At the tail of a quadcopter one piece has to hold the battery socket, the video antenna's jack and the receiver's dipole, and survive tail-first crashes; 2,000 are needed a year. From the craft's centre (y aft, z from the ground), it is carried by two posts at (±11, 81), 5.5 mm hexagons from z 8 to 39 and 4.6 mm round from there to 41, between a bottom plate and a top plate that ends at y 87.5; 2 mm thick panel eyes of 4 mm radius lie round the posts right under that plate, and a video transmitter ends at y 77, z 13 to 24, with its antenna plug on the centre line behind it. The XT60 socket faces up (body 15.8 x 8.3, flange 27 x 12, screws 20.5 apart), the SMA jack leans back 33 degrees (6.35 mm thread, flange screws 12.2 apart), the dipole's 4 mm middle lies crosswise, two 4.4 mm battery leads come in from the front, and propellers pass 24 mm from the centre line.

A stiff bracket would crack or pass the blow on to the socket, so this is a hollow TPU moulding with walls mostly 2 to 2.2 mm thick. It is 31 mm wide, well inside the propellers.

Two hexagon bores slide over the posts. They are tightest at z 33, where they match the posts' 5.5 mm without squeeze, and open at 0.6 degrees both ways, so they locate the mount and still leave the mould; the plates above and below keep it from sliding along the posts. A ledge at z 39 supports the panel eyes. Below z 27.5 the front steps back behind the transmitter, and a throat 13.6 mm wide lets leads and antenna plug through.

The battery socket sits in a well behind a front wall that rises to z 48.6. Bosses 8 mm deep give its screws something to bite in. Behind it the roof slopes at 33 degrees, and the jack is screwed under it, so that its flange takes the antenna's torque.

The dipole snaps up through a 3.3 mm throat into a 4 mm seat in each side wall, and needs no screw.

The part in FreeCAD (millimetres):

```python
"""Tail mount. The battery socket lies in a well behind the front wall; the antenna's jack is screwed under the slope behind it."""

import math
import FreeCAD as App
import Part
from FreeCAD import Vector

FOOT_HEIGHT = 5
PLATE_T = 3
ARM_T = 5
BAY = 25
Z_FLOOR = FOOT_HEIGHT + PLATE_T
Z_DECK = Z_FLOOR + ARM_T
Z_BAY = Z_DECK + PLATE_T
Z_ROOF = Z_BAY + BAY
M2_CLEAR = 2.2
DRAFT, SHUT_OFF = 1, 4  # an edge along which a mould's halves shut on each other leans more than a wall
TAIL_X, TAIL_Y = 11, 81
POST_FLATS = 5.5
EYE_R = 4
EYE_T = 2
TAIL_HALF, TAIL_FRONT, TAIL_BACK, TAIL_WALL, TAIL_THROAT = 15.5, 76.2, 113.5, 2.2, 6.8
TAIL_STEP, TAIL_CREST, TAIL_TOP, TAIL_SKIRT, TAIL_DRAFT = 88, 104.4, 48.6, 14, 0.6
TAIL_SEAM = (2.4, 0.6)  # the groove down the front wall: place and width
TAIL_LEDGE_Y, TAIL_LEDGE_Z = TAIL_Y + EYE_R + 0.4, Z_ROOF - EYE_T  # the panels' rear eyes lie on this ledge
TAIL_RELIEF_Z = 27.5  # below it the mount stands back from the transmitter
TAIL_LEG_Y = TAIL_Y - (TAIL_RELIEF_Z - Z_FLOOR) * math.tan(math.radians(SHUT_OFF))  # the legs' front edges lean forward to here
TAIL_MOUTH_Z = TAIL_LEDGE_Z - TAIL_WALL  # the upper edge of the throat's flared mouth, through which the leads enter
TAIL_MOUTH_Y = TAIL_FRONT + (TAIL_MOUTH_Z - Z_FLOOR) * math.tan(math.radians(TAIL_DRAFT))
ANTENNA_LEAN = 33
ANTENNA_Y = 108.6
ANTENNA_Z = Z_ROOF - (ANTENNA_Y - TAIL_CREST) * math.tan(math.radians(ANTENNA_LEAN))
SMA_HOLE = 6.5
JACK_SCREWS = 12.2
XT60_Y = 96.7
XT60_BODY = (15.8, 8.3)
XT60_FLANGE = (27, 12, 2.5)
XT60_SCREWS = 20.5
XT60_PILOT = 1.7
XT60_BOSS = (5.4, 8)
DIPOLE_AT = (100, 20.1)
DIPOLE_D = 4
DIPOLE_THROAT = 3.3


def outline(corners, z, grow=0.0):
    """A level wire through counterclockwise corners (x, y) or (x, y, radius), moved outwards by grow."""
    turns = []
    for before, here, after in zip(corners[-1:] + corners[:-1], corners, corners[1:] + corners[:1]):
        p, r = Vector(here[0], here[1], z), here[2] if len(here) > 2 else 0.0
        a = (Vector(before[0], before[1], z) - p).normalize()
        b = (Vector(after[0], after[1], z) - p).normalize()
        half = a.getAngle(b) / 2
        middle = (a + b).normalize()
        side = 1 if a.cross(b).z < 0 else -1  # -1 at an inner corner, which grows round as the outline shrinks
        p = p - middle * (side * grow / math.sin(half))
        if r or side < 0:
            r += side * grow
        back = r / math.tan(half)
        if r > 1e-6:
            turns.append((p + a * back, p + middle * (r / math.sin(half) - r), p + b * back))
        else:
            turns.append((p, None, p))
    edges = []
    for (start, middle, end), (following, _, _) in zip(turns, turns[1:] + turns[:1]):
        if middle is not None:
            edges.append(Part.Arc(start, middle, end).toShape())
        if (following - end).Length > 1e-6:
            edges.append(Part.LineSegment(end, following).toShape())
    return Part.Wire(edges)


def drafted(corners, z, height, taper, start=0.0):
    """A solid on the outline at z that narrows by taper degrees; start leaves out its first part."""
    slope = math.tan(math.radians(taper))
    return Part.makeLoft([outline(corners, z + h, -abs(h) * slope) for h in (start, height)], True, True)


def crosswise(corners, half):
    """A prism along x, half to each side, through corners (y, z)."""
    points = [Vector(-half, y, z) for y, z in corners]
    return Part.Face(Part.makePolygon(points + points[:1])).extrude(Vector(2 * half, 0, 0))


def about_y(half):
    return half + [(-p[0], *p[1:]) for p in half[::-1] if p[0]]


def rounded(x, y, wide, deep, radius):
    return [(x + i * wide / 2, y + j * deep / 2, radius) for i, j in ((1, -1), (1, 1), (-1, 1), (-1, -1))]


def hexagon(x, y, flats):
    """Corners of a hexagon with two flats across x."""
    r = flats / math.sqrt(3)
    return [(x + r * math.cos(math.radians(60 * k + 30)), y + r * math.sin(math.radians(60 * k + 30))) for k in range(6)]


TAIL_HOLES = [(-TAIL_X, TAIL_Y), (TAIL_X, TAIL_Y)]
XT60_HOLES = [(-XT60_SCREWS / 2, 0), (XT60_SCREWS / 2, 0)]
JACK_HOLES = [(-JACK_SCREWS / 2, 0), (JACK_SCREWS / 2, 0)]
ANTENNA_SEAT = App.Placement(Vector(0, ANTENNA_Y, ANTENNA_Z), App.Rotation(Vector(1, 0, 0), -ANTENNA_LEAN))
TAIL_UNDERSIDE = [(40, TAIL_RELIEF_Z), (TAIL_LEG_Y, TAIL_RELIEF_Z), (TAIL_Y, Z_FLOOR), (87, Z_FLOOR), (96, TAIL_SKIRT), (106, TAIL_SKIRT), (116, 27), (140, 27), (140, -30), (40, -30)]


def tail_room():
    """The hollow of the tail mount, open below and ahead, round the bosses of the battery socket's screws, with the keyhole that the dipole snaps into."""
    inner, back, ceiling = TAIL_HALF - TAIL_WALL + 0.2, TAIL_BACK - TAIL_WALL, Z_ROOF - TAIL_WALL
    plan = about_y([(TAIL_THROAT, TAIL_FRONT - 5), (TAIL_THROAT, TAIL_Y + 3.4), (TAIL_X, TAIL_Y + 4.8), (inner, TAIL_Y + 4.8), (inner, back)])
    lean = math.tan(math.radians(ANTENNA_LEAN))
    crest = TAIL_CREST - TAIL_WALL * math.tan(math.radians(ANTENNA_LEAN / 2))
    profile = [(60, 0), (60, TAIL_MOUTH_Z), (TAIL_STEP - 1, TAIL_MOUTH_Z), (TAIL_STEP + 1, ceiling), (crest, ceiling), (crest + 20, ceiling - 20 * lean), (crest + 20, 0)]
    (y, z), (wide, deep) = DIPOLE_AT, XT60_BOSS
    # the inner corners are cones with their tips at the outline, so the loft starts above it
    room = drafted(plan, Z_FLOOR - 1, 40, TAIL_DRAFT, start=0.5)
    room = room.common(crosswise(profile, 20))
    mouth = about_y([(TAIL_THROAT, TAIL_MOUTH_Y), (TAIL_THROAT - 2, TAIL_MOUTH_Y + 3.5)])
    room = room.fuse(drafted(mouth, TAIL_MOUTH_Z, TAIL_RELIEF_Z - TAIL_MOUTH_Z, -SHUT_OFF))
    for side in (-1, 1):
        boss = rounded(side * (XT60_BODY[0] + 0.7 + 8) / 2, XT60_Y, 8, wide, 1)
        room = room.cut(drafted(boss, Z_ROOF - deep, deep, -DRAFT))
    keyhole = Part.makeCylinder(DIPOLE_D / 2, 2 * TAIL_HALF, Vector(-TAIL_HALF, y, z), Vector(1, 0, 0))
    keyhole = keyhole.fuse(crosswise([(y - DIPOLE_THROAT / 2, z), (y - DIPOLE_THROAT / 2 - 0.1, z - 2.5), (y - 3, Z_FLOOR), (y + 3, Z_FLOOR), (y + DIPOLE_THROAT / 2 + 0.1, z - 2.5), (y + DIPOLE_THROAT / 2, z)], TAIL_HALF))
    return room.fuse(keyhole).removeSplitter()


def tail_bores(upper):
    """The posts' hexagon bores narrow from both ends to the posts' own size in the middle of the collar."""
    middle, long = (TAIL_RELIEF_Z + TAIL_LEDGE_Z) / 2, 7 if upper else -27
    return [drafted(hexagon(x, y, POST_FLATS), middle, long, -TAIL_DRAFT) for x, y in TAIL_HOLES]


def tail_jack_holes():
    long = 2 * TAIL_WALL + 1
    holes = [Part.makeCylinder(SMA_HOLE / 2, long, Vector(0, 0, -long / 2))]
    holes += [Part.makeCylinder(M2_CLEAR / 2, long, Vector(x, y, -long / 2)) for x, y in JACK_HOLES]
    for hole in holes:
        hole.Placement = ANTENNA_SEAT
    return holes


drop, lip, (seam_x, seam_w) = 20 * math.tan(math.radians(ANTENNA_LEAN)), TAIL_STEP + TAIL_WALL, TAIL_SEAM
profile = [(70, Z_FLOOR), (70, TAIL_LEDGE_Z), (TAIL_LEDGE_Y, TAIL_LEDGE_Z), (TAIL_LEDGE_Y + 0.1, Z_ROOF), (TAIL_STEP, Z_ROOF), (TAIL_STEP + 0.2, TAIL_TOP), (lip + 0.6, TAIL_TOP),
           (TAIL_CREST, Z_ROOF), (TAIL_CREST + 20, Z_ROOF - drop), (TAIL_CREST + 20, Z_FLOOR)]
mount = drafted(about_y([(TAIL_HALF, TAIL_FRONT, 3.5), (TAIL_HALF, TAIL_BACK, 2)]), Z_FLOOR, 45, TAIL_DRAFT)
mount = mount.common(crosswise(profile, 20))

well = about_y([(XT60_FLANGE[0] / 2 + 0.1, lip + 0.2, 2.5), (XT60_FLANGE[0] / 2 + 0.1, TAIL_BACK, 0)])
seam = [(seam_x - seam_w, TAIL_STEP - 0.5), (seam_x + seam_w, TAIL_STEP - 0.5), (seam_x, TAIL_STEP + 0.6)]
socket = rounded(0, XT60_Y, XT60_BODY[0] + 0.3, XT60_BODY[1] + 0.3, 0.8)
cuts = [
    crosswise(TAIL_UNDERSIDE, 20),
    drafted(well, Z_ROOF, 10, -TAIL_DRAFT),
    drafted(seam, Z_ROOF, 10, -TAIL_DRAFT),
    Part.Face(outline(socket, Z_ROOF)).extrude(Vector(0, 0, -TAIL_WALL)),
]
for x, y in XT60_HOLES:
    cuts.append(Part.makeCone(XT60_PILOT / 2 - 0.05, XT60_PILOT / 2 + 0.05, XT60_BOSS[1], Vector(x, XT60_Y + y, Z_ROOF - XT60_BOSS[1])))
cuts += [tail_room(), *tail_bores(True), *tail_bores(False), *tail_jack_holes()]
for tool in cuts:
    mount = mount.cut(tool)

result = mount.removeSplitter()
Part.show(result)
```
